A servo rotor turning at 6,000 rpm has to be balanced at both ends after its magnets are fitted. One of these parts sits at each end and gives up material for that.
- Shaft seat: 22.04 mm diameter.
- It lies against a steel core of 36 mm diameter and against the ends of magnets that reach from 36 to 42 mm diameter. It must not short-circuit their field.
- At the front it also sets the core 3 mm behind a 25 mm shaft collar.
- The stator's insulation surrounds it with a bore of 44.4 mm.
- Up to 10 g mm of imbalance must be removable at each end.
- The rotor warms to about 95 °C, and the part must not work loose.
- 10,000 a year.

Steel against the magnets' ends would lead their flux across, so the ring is brass, turned and reamed from hollow bar.

It is 3 mm thick, as the core's position asks, and 40 mm outside, which leaves 2.2 mm to the insulation all round. The face is then 9 mm wide. Two neighbouring flat-bottomed holes of 5 mm, 2 mm deep and 16.5 mm from the axis, remove 0.67 g, or about 11 g mm. That covers the 10 g mm and leaves 1 mm of brass under them. They are cut with an end mill: a 118° drill's point is 1.5 mm long and would come through to the core.

The bore is 22 mm, 0.04 mm under the seat, so the ring goes on hot. Brass grows more than steel: over 75 K the fit loses about 0.015 mm, more than a third of its grip. Adhesive against the core makes up for that. All edges have 0.4 mm chamfers.

The part in OpenSCAD (millimetres):

```openscad
// Balance ring.

$fn = 96;

LEAD_IN = 0.4;
CORE_SEAT_D = 22;
BALANCE_D = 40;
BALANCE_T = 3;

// Half section of a ring, with its four edges chamfered by edge.
module sleeve_section(bore, outside, z0, z1, edge) {
    a = bore / 2;
    b = outside / 2;
    polygon([
        [a + edge, z0], [b - edge, z0],
        [b, z0 + edge], [b, z1 - edge],
        [b - edge, z1], [a + edge, z1],
        [a, z1 - edge], [a, z0 + edge]
    ]);
}

module balance_ring() {
    rotate_extrude()
        sleeve_section(CORE_SEAT_D, BALANCE_D, 0, BALANCE_T, LEAD_IN);
}

balance_ring();
```
